The control panel of an incubator sits in the top left corner of its flat steel door and holds bought parts; 2,500 a year. From the panel's own corner (x right, y up, mm), screws of 4.2 come through the door at (56, −20), (250, −24) and (56, −215), cables come through at (190, −24), and a USB socket lies in the door at (193, −123), turned by 45°. The panel must show a 117 × 88 touch screen, whose module is 18 deep behind the front wall, with ears 8 behind that wall for four 3.5 screws at ±69, ±30 from its middle, and a 3 mm lamp. A soft flap, 72.4 × 17.8 × 1.2 with pegs 56 apart for holes of 3.5, covers the USB opening. It is wiped with disinfectant and must not feed a fire.

A hollow cover with bosses, windows and a smooth front is an injection moulding. Flame-retardant PC-ABS suits the electrics inside.

The outline is a right triangle with legs of 327 mm before rounding, 32 mm high. Behind its 3 mm wall this leaves 29 mm: 18 for the screen and 11 for cables. The long side slopes back, parallel to the turned USB socket, so the flap lies there in a recess and a 22 × 9 mm well leads a plug straight to the socket. The two other sides lean by 1 mm over the height, as draft.

Three 9 mm bosses reach down to the door, so its screws pull on solid plastic. Four 7 mm bosses, 8 mm long, take the screen. All are hollow, which keeps their walls at 2 to 3 mm and limits sink marks. The window's edges flare by 10°. The two 3.5 mm peg holes lie square to the slope, against the mould's pull, so they are drilled.

The flap's middle lies 13 mm up the slope (`FLAP_UP`), and the recess and both peg holes go with it. The recess's floor then ends 1.05 mm above the door (2.22 × 0.80 − 1.2 × 0.60), and this carries the 73 mm strip of wall below the flap. At 12 mm, the strip would hang on a film of 0.25 mm, too thin to mould soundly. Much further up, the flap would bare the well, which it overlaps by 0.5 mm at its lower edge.

The part in FreeCAD (millimetres):

```python
"""Corner panel."""

import FreeCAD as App
import Part
from FreeCAD import Vector
from math import radians, sin, tan

PANEL_LEG = 327
PANEL_TOP_LEG = 293
PANEL_H = 32
PANEL_LEAN = 1
SCREEN_AT, SCREEN, LAMP_AT = (88, -81), (117, 88), (29.5, -147.5)
FLAP, FLAP_UP = (73, 20), 13  # floor of the USB flap's recess, and how far up the slope the flap's middle lies
WALL = 3
PANEL_BOSSES = [(56, -20), (250, -24), (56, -215)]
SCREEN_T, SCREEN_BOSSES = 8, [(SCREEN_AT[0] + a * 69, SCREEN_AT[1] + b * 30) for a in (-1, 1) for b in (-1, 1)]


def shift(x, y, z):
    return App.Placement(Vector(x, y, z), App.Rotation())


def rounded_polygon(corners, radii):
    """A closed wire around the corners, each rounded to its own radius."""
    arcs = []
    for i, (corner, radius) in enumerate(zip(corners, radii)):
        back = (corners[i - 1] - corner).normalize()
        ahead = (corners[(i + 1) % len(corners)] - corner).normalize()
        half = back.getAngle(ahead) / 2
        setback = radius / tan(half)
        middle = (back + ahead).normalize() * (radius / sin(half) - radius)
        arcs.append((corner + back * setback, corner + middle, corner + ahead * setback))
    edges = []
    for i, arc in enumerate(arcs):
        edges.append(Part.Arc(*arc).toShape())
        edges.append(Part.LineSegment(arc[2], arcs[(i + 1) % len(arcs)][0]).toShape())
    return Part.Wire(edges)


def rounded_rect(width, height, radius, place):
    x, y = width / 2, height / 2
    corners = [place.multVec(Vector(*at, 0)) for at in ((-x, -y), (x, -y), (x, y), (-x, y))]
    return rounded_polygon(corners, [radius] * 4)


def flared_block(width, height, radius, length, flare, place):
    """A rounded block that widens upwards, its sides leaning out by the angle flare."""
    wider = length * tan(radians(flare))
    bottom = rounded_rect(width, height, radius, place)
    top = rounded_rect(width + 2 * wider, height + 2 * wider, radius + wider, place * shift(0, 0, length))
    return Part.makeLoft([bottom, top], True, True)


def panel_outline(z, inset):
    """The corner panel's triangle at the height z, on its outside or inset by a wall."""
    rise = z / PANEL_H
    edge, reach = PANEL_LEAN * rise + inset, PANEL_LEG + (PANEL_TOP_LEG - PANEL_LEG) * rise - 1.75 * inset
    corners = [Vector(edge, -edge, z), Vector(edge, edge - reach, z), Vector(reach - edge, -edge, z)]
    tip = 9.5 - 2.5 * rise - inset
    return rounded_polygon(corners, [12 - edge, tip, tip])


def panel_body(inset):
    body = Part.makeLoft([panel_outline(0, inset), panel_outline(PANEL_H - inset, inset)], True, True)
    top = max(body.Faces, key=lambda face: face.CenterOfMass.z)
    return body.makeFillet(1 if inset else 2, top.Edges)


SLOPE = Vector((PANEL_TOP_LEG - PANEL_LEG) / 2, (PANEL_LEG - PANEL_TOP_LEG) / 2, PANEL_H).normalize()
FLAP_FOOT = Vector(198.5, 198.5 - PANEL_LEG, 0)
FLAP_NORMAL = Vector(1, 1, 0).cross(SLOPE).normalize()
FLAP_PLANE = App.Placement(
    FLAP_FOOT + SLOPE * FLAP_UP, App.Rotation(Vector(1, 1, 0), SLOPE, FLAP_NORMAL, "ZXY")
)
USB_PLACE = App.Placement(FLAP_FOOT, App.Rotation(Vector(0, 0, 1), 45)) * shift(0, 8.3, 0)
USB_WELL = (22, 9)
FLAP_T, PEG_HOLE, PEGS = 1.2, 3.5, [(-28, 0), (28, 0)]


def screen_window():
    # Runs on above the panel's face
    return flared_block(*SCREEN, 3, 2 * WALL, 10, shift(*SCREEN_AT, PANEL_H - WALL))


def lamp_hole():
    return Part.makeCylinder(3 / 2, 2 * WALL, Vector(*LAMP_AT, PANEL_H - WALL))


def flap_recess():
    floor = shift(*(SLOPE * (-0.65 * FLAP_T))) * FLAP_PLANE * shift(0, 0, -FLAP_T)
    outlines = [
        rounded_rect(FLAP[0] + wider, FLAP[1] + wider, 1, shift(0, 0, rise) * floor)
        for rise, wider in ((0, 0), (7, 0.8))
    ]
    return Part.makeLoft(outlines, True, True)


def usb_well():
    return flared_block(*USB_WELL, 1.5, PANEL_H, 1, USB_PLACE)


def peg_holes():
    return [
        Part.makeCylinder(PEG_HOLE / 2, 10, FLAP_PLANE.multVec(Vector(*at, -5)), FLAP_NORMAL) for at in PEGS
    ]


def panel_bosses():
    # Screw bosses for the door and the screen
    under, bosses = PANEL_H - WALL, []
    for places, length, outside, pilot in ((PANEL_BOSSES, under, 9, 3.4), (SCREEN_BOSSES, SCREEN_T, 7, 2.8)):
        lean = 2 * length * tan(radians(0.6))
        for at in places:
            foot = Vector(*at, under - length)
            boss = Part.makeCone((outside - lean) / 2, outside / 2, length, foot)
            bosses.append(boss.cut(Part.makeCone(pilot / 2, (pilot - lean) / 2, length, foot)))
    return bosses


part = panel_body(0).cut(panel_body(WALL))
for boss in panel_bosses():
    part = part.fuse(boss)
for opening in (screen_window(), lamp_hole(), flap_recess(), usb_well(), *peg_holes()):
    part = part.cut(opening)

result = part.removeSplitter()
Part.show(result)
```
